The right-hand card cage of a GPU server lifts out with two cards lying flat in it. Its front end needs a piece that carries the cards' noses and stands on the chassis. Datum: middle of the chassis's front lower edge; x right, y back, z up, in mm.

- Cage top: underside at z 85, from y 402 back. Fixing holes of 3.1 for 3 mm rivets at x 111.5, 148.5, 185.5, y 411, and an M3 countersunk screw from above at 197.5, 412.
- Chassis post: 4.2 across, M3 thread, top at z 6, at x 176, y 393. A captive thumbscrew goes here; its ferrule needs a 5.6 hole.
- Each card has a channel on its nose, 12 wide and 5.5 high, centred on x 180.5, reaching forward to y 400. Tops at z 18.8 and 59.5. Cards enter from the right.
- Two 9 mm leads pass at x 156, z 30 and 42, and air must pass.

Cards weigh 0.9 kg each, half of it here. 2,000 a year.

The load is small, 2 x 0.9 x 9.81 / 2 = 9 N, so 1 mm galvanised sheet is ample. At 2,000 a year it is punched and folded.

One upright wall stands at y 404, where the channels pass through it. Its top folds back under the cage's top for 28 mm and takes the three fixings, with a tapped M3 collar at the outer corner for the screw. At the bottom a foot 44 mm wide folds forwards, because the post lies 11 mm ahead of the wall. It holds the thumbscrew's ferrule, which ends flush with the foot's underside and rests on the post at z 6. The foot itself can't rest there, as its 5.6 hole is wider than the 4.2 post.

Each channel gets a slot 5.8 mm high, 0.3 mm more than the channel. The slots run out through the right edge, so a card slides in sideways with its channel already screwed on. A window of 56 x 55 mm with rounded corners lets the leads and the air through. Between it and the slots 5 mm of wall remains.

The part in CadQuery (millimetres):

```python
"""GPU guide right."""

import cadquery as cq

T = 1
WIDTH, WALL = 439.5, 86
OUT = WIDTH / 2
SLOT_PITCH = 20.32
SLOT_MIDDLE = 43.3
SLOTS = [SLOT_MIDDLE + SLOT_PITCH * (i - 1.5) for i in range(4)]
GPU_FRONT = 404
SUPPORT_X, SUPPORT_W, SUPPORT_H, LUG_H = 180.5, 12, 5.5, 5
BOARD_Z = 6
TAP_M3 = {"tap": 3, "h": 1.1}
RIVET_HOLE = 3.1
FERRULE_D = 5.6
GUIDE_RIVETS = [(111.5, 411), (148.5, 411), (185.5, 411)]
CORNER_SCREW = (197.5, 412)
GPU_POST = (176, 393)

y = GPU_FRONT
top = WALL - T
foot = BOARD_Z + T

# wall with a flange along the top
guide = (
    cq.Workplane("YZ", origin=(106, 0, 0))
    .moveTo(432, top)
    .lineTo(y + 2 * T, top)
    .tangentArcPoint((-2 * T, -2 * T))
    .lineTo(y, foot + T)
    .lineTo(y + T, foot + T)
    .lineTo(y + T, top - 2 * T)
    .tangentArcPoint((T, T))
    .lineTo(432, top - T)
    .close()
    .extrude(97)
)

# foot
guide = guide.union(
    cq.Workplane("YZ", origin=(140, 0, 0))
    .moveTo(y, 20)
    .lineTo(y, foot + T)
    .tangentArcPoint((-T, -T))
    .lineTo(386, foot)
    .lineTo(386, BOARD_Z)
    .lineTo(y - T, BOARD_Z)
    .tangentArcPoint((2 * T, 2 * T))
    .lineTo(y + T, 20)
    .close()
    .extrude(44)
)

# window
guide = guide.cut(
    cq.Workplane(origin=(141, y, 42.5)).box(56, 4, 55).edges("|Y").fillet(3)
)

# ledges for the card supports, open outwards
ledge_x = SUPPORT_X - SUPPORT_W / 2 - 0.3
for slot in SLOTS[::2]:
    z = slot + LUG_H + T
    guide = guide.cut(
        cq.Workplane(origin=(ledge_x, y - 2, z - SUPPORT_H))
        .box(OUT - ledge_x, 4, SUPPORT_H + 0.3, centered=False)
    )

# rivet holes and the thumbscrew's ferrule hole
guide = guide.cut(
    cq.Workplane(origin=(0, 0, top + 1))
    .pushPoints(GUIDE_RIVETS)
    .circle(RIVET_HOLE / 2)
    .extrude(-4)
)
guide = guide.cut(
    cq.Workplane(origin=(*GPU_POST, foot + 1)).circle(FERRULE_D / 2).extrude(-4)
)

# extruded M3 thread for the corner screw
guide = guide.union(
    cq.Workplane(origin=(*CORNER_SCREW, top - T))
    .circle((TAP_M3["tap"] + T) / 2)
    .extrude(-TAP_M3["h"])
)
guide = guide.cut(
    cq.Workplane(origin=(*CORNER_SCREW, top + 1)).circle(TAP_M3["tap"] / 2).extrude(-4)
)

result = guide
```
